This is the removable rear cover of a mains valve radio. It keeps fingers out and lets about 45 W of heat escape. Dealers take it off to change valves, with the mains cord still attached.

x is from the middle, positive to the right as seen from the front; z is up from the table. The cover lies inside the cabinet's shell, which is 442 mm wide inside at z 36, narrows by 1.5° a side and is rounded at the top, at z 266. The floor's top is at z 15. A wooden frame behind the edge takes 2.9 mm screws at x ±208, z 50; x ±206, z 200; x ±100, z 257.

Through it pass a 17 mm cord gland at x −120 and a 15 mm fuse holder at x −92, and two 13 mm aerial sockets at x 100 and 119, all at z 40. They sit in the chassis's steel rear wall, which stands 3 mm inside the cover, from the floor up to z 73, and keeps fingers out at the openings round them.

Air enters the set through 33 cm²; give it at least twice that to leave. Narrow openings are safe against a 100 mm pin above z 180 for x within ±175, and above z 95 for x −175 to −85. Valves stand 23 mm away. We need 5,000 a year.

A flat cover full of slots suits a steel-rule die, and pressed card 3 mm thick cuts cleanly on one. It also insulates, which sheet steel would not. How it stands the valves' heat at 23 mm has to be tested.

The outline is 0.5 mm smaller than the shell all round, so it drops in without trimming. Six 3.4 mm holes take the screws.

There are 44 upright slots, each 60 x 3 mm: 35 in an upper row and 9 in a lower row, both inside the safe areas. Together they open 78 cm², 2.4 times the inlet. The webs between them are 7 mm wide, more than twice the card's thickness, so they don't tear in the die.

Round the gland and fuse holder I cut a notch 54 mm wide that is open at the bottom. The cover then lifts away past the fixed cord. The aerial sockets share one closed slot, 40 x 20 mm. The lower edge has no screws below z 50 and stays a little springy.

The part in CadQuery (millimetres):

```python
"""Back, lying flat: y is the height above the table, and z = 0 is the outside face."""

from math import radians, tan
import cadquery as cq

WIDTH = 454
HEIGHT = 272
FOOT_H = 3
WALL, CORNER_R, LEAN = 6, 33.5, 1.5
LOW_X, LOW_Z, HIGH_Z = WIDTH / 2 - CORNER_R, FOOT_H + CORNER_R, HEIGHT - CORNER_R
HIGH_X = LOW_X - (HIGH_Z - LOW_Z) * tan(radians(LEAN))
PLY = 12
BACK_T = 3
FLOOR_Z = FOOT_H + PLY
VENT, VENTS = (60, 3), [(x, z) for z, last in ((130, -90), (215, 170)) for x in range(-170, last + 1, 10)]  # a 100 long pin reaches nothing live
BACK_SCREWS = [(s * x, z) for s in (-1, 1) for x, z in ((208, 50), (206, 200), (100, 257))]
CLEAR_3 = 3.4
REAR_Z = 40
GLAND_X = -120
FUSE_X = -92
AERIAL_XS = (100, 119)


def outline(inset=0):
    """The cabinet seen from the front."""
    return (
        cq.Workplane("XY")
        .polyline([(-LOW_X, LOW_Z), (LOW_X, LOW_Z), (HIGH_X, HIGH_Z), (-HIGH_X, HIGH_Z)])
        .close()
        .offset2D(CORNER_R - inset)
    )


back = (
    outline(WALL + 0.5)
    .extrude(BACK_T)
    .moveTo(0, 0)
    .rect(WIDTH, 2 * FLOOR_Z + 1)
    .cutBlind(BACK_T)
    .pushPoints(VENTS)
    .slot2D(*VENT, angle=90)
    .cutBlind(BACK_T)
    .moveTo((GLAND_X + FUSE_X) / 2, FLOOR_Z)
    .rect(54 - 2 * 8, 76 - 2 * 8)
    .offset2D(8)
    .cutBlind(BACK_T)
    .moveTo(sum(AERIAL_XS) / 2, REAR_Z)
    .slot2D(40, 20)
    .cutBlind(BACK_T)
    .pushPoints(BACK_SCREWS)
    .circle(CLEAR_3 / 2)
    .cutBlind(BACK_T)
)

result = back
```
